To change the stiffness of a robot's joint, this screw moves a bronze nut, 14.8 mm long, whose centre travels from 32.5 to 86.5 mm from the joint's axis, in 1.5 s at most. On the same scale, its two ball bearings, of 6 mm bore, occupy 20 to 25 and 94 to 99 mm, and a belt pulley of 6 mm bore occupies 113.5 to 129.5 mm and turns it at 1,910 rpm. The nut pushes along the screw with up to 260 N either way while the motor drives it, and with up to 510 N toward the joint when a load of 44 N m holds the joint's springs on their stop at the softest setting. The springs' pivot loads the nut 9 mm to one side of the screw's axis. It must stay put when the motor is off; the slot around the screw is 19.1 mm wide. Twelve are wanted a year, greased, for indoor running.

Holding without power calls for a shallow thread; 54 mm in 1.5 s calls for at least 36 mm/s. A trapezoidal Tr10 × 2 gives 64 mm/s at 1,910 rpm. Its lead angle is 4°, so it locks as long as friction stays above about 0.07, which greased steel on bronze should do. A ball screw would run back.

I turn it from C45 and blacken it. The 7.5 mm core bears 510 N at 12 MPa. As that force acts 9 mm off the axis, it can also bend the screw with 4.6 N m, of which about 4 N m reaches the core beside the nut and adds up to 100 MPa. C45 yields above 300 MPa, so stiffness and handling decide the diameter, not strength.

The thread runs from 25.05 to 93.95 mm, just past both ends of the nut's travel. Its ends are shoulders against the bearings' inner rings, with 0.1 mm of end play in all, so each bearing takes thrust in one direction. The journals are 5.99 mm, for a sliding fit in bearings and pulley. The thread's ends are chamfered 1.3 mm, down past its root, so the nut starts easily. Centre holes at both ends serve the lathe.

The part in build123d (millimetres):

```python
"""Leadscrew. z is the distance from the joint axis."""

import math
from build123d import *

PLATE = 6
FLANGE = 1
END_PLAY = 0.1
BREAK = 0.5
BEARING_PLAY = 0.01
SCREW_BEARING = (6, 8.2, 13, 5)
LEADSCREW, LEAD, THREAD_ROOT, THREAD_GROOVE, THREAD_ANGLE, THREAD_CHAMFER = 10, 2, 7.5, 0.6, 30, 1.3  # Tr10 x 2, ISO 2904
JOURNAL, CENTRE_HOLE = SCREW_BEARING[0], 1.7
NEAR_SUPPORT = 21
FAR_SUPPORT = 98
BELT_PLANE = 125
PULLEY_FACE = 9  # over both flanges
THREAD_FROM = NEAR_SUPPORT + PLATE / 2 + FLANGE + END_PLAY / 2
THREAD_TO = FAR_SUPPORT - PLATE / 2 - FLANGE - END_PLAY / 2
SCREW_FROM, SCREW_TO = NEAR_SUPPORT - PLATE / 2, BELT_PLANE + PULLEY_FACE / 2


def thread_groove(root, top, width):
    """One right-handed turn of a trapezoidal groove, from z = 0: width at the radius root, and open at the radius top."""
    mouth = width / 2 + abs(top - root) * math.tan(math.radians(THREAD_ANGLE / 2))
    with BuildPart(mode=Mode.PRIVATE) as turn:
        with BuildSketch(Plane.XZ):
            Polygon((root, -width / 2), (top, -mouth), (top, mouth), (root, width / 2), align=None)
        sweep(path=Edge.make_helix(LEAD, LEAD, root), is_frenet=True)
    return turn.part


journal, crest, centre = (JOURNAL - BEARING_PLAY) / 2, LEADSCREW / 2, CENTRE_HOLE * math.tan(math.radians(30))
turn = thread_groove(THREAD_ROOT / 2, crest + 0.2, THREAD_GROOVE)
with BuildPart() as screw:
    with BuildSketch(Plane.XZ):
        Polygon((0, SCREW_FROM + CENTRE_HOLE), (centre, SCREW_FROM), (journal - BREAK, SCREW_FROM), (journal, SCREW_FROM + BREAK), (journal, THREAD_FROM),
                (crest - THREAD_CHAMFER, THREAD_FROM), (crest, THREAD_FROM + THREAD_CHAMFER), (crest, THREAD_TO - THREAD_CHAMFER), (crest - THREAD_CHAMFER, THREAD_TO),
                (journal, THREAD_TO), (journal, SCREW_TO - BREAK), (journal - BREAK, SCREW_TO), (centre, SCREW_TO), (0, SCREW_TO - CENTRE_HOLE), align=None)
    revolve(axis=Axis.Z)
    add([Pos(0, 0, z) * turn for z in range(int(THREAD_FROM) - 1, int(THREAD_TO) + 1, LEAD)], mode=Mode.SUBTRACT, clean=False)

result = screw.part
```
